A flat sonar transducer, 240 x 92 mm and 1.9 kg, hangs under a round hull of 200 mm. This piece fills the gap between them and keeps the transducer from rocking.

1. The transducer's flat back stands 10 mm off the hull's lowest line.
2. Measured along the hull from the piece's middle, two steel sleeves of 10 mm stand at +65 and -65 mm. They carry the whole clamp load.
3. The transducer's sealed stem, 13.9 mm across, passes at +34 mm. It alone places the transducer; the sleeves must not.
4. Under each sleeve the hull has a flat insert, 18 mm across. Under the stem is one of 24 mm. Both are level with the hull's lowest line, so their rims stand proud of the curve.
5. Permanently in seawater, to 200 m.
6. The piece stays hidden behind the transducer.
7. Twelve a year.

With the clamp load in the sleeves, this piece only has to fit a curve on one side and a flat on the other. Acetal suits that: it does not corrode, takes up little water and mills cleanly. At twelve a year it is milled from plate.

It is 173 × 50 mm, inside the transducer's outline, and 10 mm thick at the middle. The face towards the hull is hollowed to a 100 mm radius, and its edges reach 2.5 mm up round the hull, which stops it rocking. Round flats of 20 and 26 mm are cut into the saddle so that it does not ride on the inserts' proud rims. They clear the inserts' faces by 0.3 mm: with only 0.02 mm, less than milling holds in acetal, the piece could still ride on them.

The sleeve holes are 11 mm, 0.5 mm clear all round. The stem's hole is 14.5 mm, only 0.3 mm clear, so the stem places the spacer too and the sleeves stay free.

CAD program (FreeCAD, mm):

```python
"""Profiler spacer, drawn upside down: the origin is at the piece's middle on the hull's lowest line, and z points away from the hull."""

import FreeCAD as App
import Part
from FreeCAD import Vector

HULL_R = 100
BOSS_D = 16
PORT_D = 22
PROFILER_SCREWS = (65, -65)
PROFILER_PORT = 34
PROFILER_SLEEVE = (6.4, 10, 20)
SLEEVE_FLOAT = 1  # on the diameter: the stem alone places a transducer
SPACER_LENGTH, SPACER_WIDTH, SPACER_DEPTH, SPACER_HORN = 173, 50, 10, 2.5
SPACER_CLEAR = 0.3  # from the flats to the inserts' faces: more than milling strays in acetal
SPACER_HOLES = [*((x, PROFILER_SLEEVE[1] + SLEEVE_FLOAT) for x in PROFILER_SCREWS),
                (PROFILER_PORT, 14.5)]


def drill(body, holes):
    """Cuts the through holes: (x, diameter)."""
    tools = [Part.makeCylinder(d / 2, SPACER_DEPTH + 2 * SPACER_HORN, Vector(x, 0, -SPACER_HORN)) for x, d in holes]
    return body.cut(tools)


def saddle(body, pads):
    """Hollows a fitting's foot to the hull, with a flat clear of each boss or port: (x, diameter)."""
    # Along -x, the cylinder's seam lies at its bottom, clear of the foot
    body = body.cut(Part.makeCylinder(HULL_R, 600, Vector(300, 0, -HULL_R), Vector(-1, 0, 0)))
    for x, d in pads:
        body = body.cut(Part.makeCylinder(d / 2 + 2, 5, Vector(x, 0, SPACER_CLEAR - 5)))
    return body


spacer = Part.makeBox(SPACER_LENGTH, SPACER_WIDTH, SPACER_DEPTH + SPACER_HORN,
                      Vector(-SPACER_LENGTH / 2, -SPACER_WIDTH / 2, -SPACER_HORN))
spacer = spacer.makeFillet(2, [e for e in spacer.Edges if e.BoundBox.ZLength > SPACER_DEPTH])
spacer = saddle(spacer, [*((x, BOSS_D) for x in PROFILER_SCREWS), (PROFILER_PORT, PORT_D)])
spacer = drill(spacer, SPACER_HOLES)

result = spacer
Part.show(result)
```
